This cross-frame sits in a drone's pod between the imager bay and the avionics bay. Heights are in mm from the ground; x is from the centre.
- It is bonded inside the pod's skin, whose half width here is about 112, widest at height 300.
- The imager's deck, 4 thick with its top at 262, ends here in two tabs 20 wide at x ±30. In a hard landing each brings about 50 N down; the skin carries the rest.
- The avionics deck, 4 thick with its top at 214, has the same tabs.
- Two 4 thick longerons run through at height 300, their inner edges at x ±74.
- The gimballed imager moves aft over this frame as it is lifted out, so the space above the deck must stay open between the longerons.
- Cables pass on both sides at x ±64, height 243.
- 60 a year.

The frame locates two decks and two longerons and holds the skin's shape, all in one plane. That suits a flat plate, so I laser-cut it from 4 mm birch plywood, which is light and bonds well to its neighbours.

Above height 262 the middle is cut away to x ±74, leaving a U whose arms stop at 314, just above the longerons. Slots 4.15 mm high run in from the outer edge to x ±83. The longerons are slotted to match, so the two half-lap and lock before the glue sets.

The imager deck's tabs drop into notches open at the top, so its surface comes level with the cut-out. The avionics deck's tabs enter closed slots. Cables get two 30 x 20 mm ways, and a 70 x 24 mm window saves weight between them. The strip between that window and the upper notches is only 6 mm deep, which makes it the weakest place. It is acceptable because the skin shares the deck's load.

CAD program (CadQuery, mm):

```python
"""Nose frame, lying flat: x across the pod, y the height from the ground, z through the plywood.

The skin's functions keep the pod's own axes: y aft, z up.
"""

import math
import cadquery as cq

SIDES = (1, -1)  # left, right
BOND = 0.15
PLY = 4
NOSE_Y = -667
CHINE_Z = 300
SKIN = 1.5
POD_ROWS = [  # y, half width, crown above the chine, keel below it, fullness of the arch
    (-650, 32, 37, 19, 0), (-600, 65, 79, 41, 0), (-520, 94, 119, 66, 0), (-420, 109, 144, 90, 0), (-300, 113, 150, 107, 0),
    (-160, 110, 137, 115, 0.05), (0, 105, 122, 116, 0.35), (150, 101, 107, 113, 0.8), (300, 97, 91, 106, 1), (450, 93, 75, 96, 1)]
ARCH = [(1, 0), (0.93, 0.13), (0.86, 0.38), (0.72, 0.69), (0.42, 0.93), (0, 1)]
FULL_ARCH = [(1, 0), (0.96, 0.14), (0.93, 0.42), (0.85, 0.77), (0.52, 0.96), (0, 1)]
BILGE = [(1, 0), (0.96, 0.2), (0.87, 0.53), (0.69, 0.82), (0.38, 0.96), (0, 1)]
NOSE_FRAME_Y = -349
LONGERON_X = 74
LAP_X = 83
DECK_Z = 214
TAB_W = 20
TAB_X = 30
WAY_Z, WAY_X, WAY_W, WAY_H = 243, 64, 30, 20  # cable ways, one each side
GIMBAL_DECK_Z = 262


def mirrored(points):
    """A half outline from the left, continued on the right."""
    return points + [(-x, y) for x, y in points[::-1] if x]


def pod_curves():
    rows = [(NOSE_Y, 0, 0, 0, 0), *POD_ROWS]
    steps = [math.sqrt(row[0] - NOSE_Y) for row in rows]
    sizes = [cq.Vector(*row[1:4]) for row in rows]
    fullness = [cq.Vector(row[4], step, 0) for row, step in zip(rows, steps)]
    return [cq.Edge.makeSpline(points, parameters=steps) for points in (sizes, fullness)]


def arch(y, side):
    """Six points of the skin from the chine to the crown (side 1) or the keel (-1)."""
    sizes, fullness = (curve.positionAt(math.sqrt(y - NOSE_Y), mode="parameter") for curve in pod_curves())
    (half, crown, keel), f = sizes.toTuple(), fullness.x
    if side > 0:
        shape = [(a + (c - a) * f, (b + (d - b) * f) * crown) for (a, b), (c, d) in zip(ARCH, FULL_ARCH)]
    else:
        shape = [(u, -v * keel) for u, v in BILGE]
    return [cq.Vector(u * half, y, CHINE_Z + z) for u, z in shape]


def across(points):
    points = points + [cq.Vector(-p.x, p.y, p.z) for p in points[-2::-1]]
    return cq.Edge.makeSpline(points, parameters=[float(k) for k in range(len(points))])


def skin_line(y, side, inset):
    """The section at y, inset square to the skin. An inset line runs a little past the chine."""
    points = arch(y, side)
    curve, ahead, moved = across(points), arch(y + 0.05, side), []
    for k, p in enumerate(points):
        along = curve.tangentAt(k, mode="parameter")
        out = cq.Vector(along.z, 0, -along.x) * side
        depth = inset * math.hypot(1, (ahead[k] - p).dot(out) / 0.05)
        if k > 1:
            moved.append(p - out * depth)
        else:
            level = cq.Vector(depth / max(out.x, 0.77 * (k == 0)), 0, 0)
            moved.append(p - level - along * (0.3 * (k == 0) / abs(along.z)))
    return across(moved)


def spaced(start, end, count):
    return [start + (end - start) * k / (count - 1) for k in range(count)]


def frame_blank(y, thickness, top):
    """The pod's inside at the narrower face of a frame, with the half-lap slots for the longerons."""
    edges = []
    for side in SIDES:
        lines = [skin_line(v, side, SKIN + BOND) for v in (y, y + thickness)]
        faces = [[line.positionAt(u, mode="parameter") for u in spaced(0.1, 5, 12)] for line in lines]
        near = [min(pair, key=lambda p: math.hypot(p.x, p.z - CHINE_Z)) for pair in zip(*faces)]
        edges.append(mirrored([(round(p.x, 3), p.z) for p in near]))
    upper, lower = edges
    return (
        cq.Workplane("XY")
        .spline(upper)
        .lineTo(*lower[-1])
        .spline(lower[::-1])
        .close()
        .extrude(thickness)
        .pushPoints([(side * (LAP_X + 25), CHINE_Z) for side in SIDES])
        .rect(50, PLY + BOND)
        .cutBlind(thickness)
        .pushPoints([(0, top + 100)])
        .rect(300, 200)
        .cutBlind(thickness)
    )


def tab_slots(deck_z):
    """Slots for the tabs of a deck whose top is at deck_z."""
    height = PLY + BOND if deck_z == DECK_Z else 2 * PLY
    bottom = deck_z - PLY - BOND / 2
    return (
        cq.Workplane("XY")
        .pushPoints([(side * TAB_X, bottom + height / 2) for side in SIDES])
        .rect(TAB_W + BOND, height)
        .extrude(PLY)
    )


def window(points, size):
    width, height, radius = size
    return cq.Workplane("XY").pushPoints(points).rect(width, height).extrude(PLY).edges("|Z").fillet(radius)


LOW_WINDOW = (0, WAY_Z - 3), (70, 24, 8)

result = frame_blank(NOSE_FRAME_Y, PLY, CHINE_Z + 14)
result = result.cut(window([(side * WAY_X, WAY_Z) for side in SIDES], (WAY_W, WAY_H, 6)))
for deck_z in (DECK_Z, GIMBAL_DECK_Z):
    result = result.cut(tab_slots(deck_z))
result = result.cut(window([LOW_WINDOW[0]], LOW_WINDOW[1]))
result = result.cut(window([(0, GIMBAL_DECK_Z + 50)], (2 * LONGERON_X, 100, 15)))
```
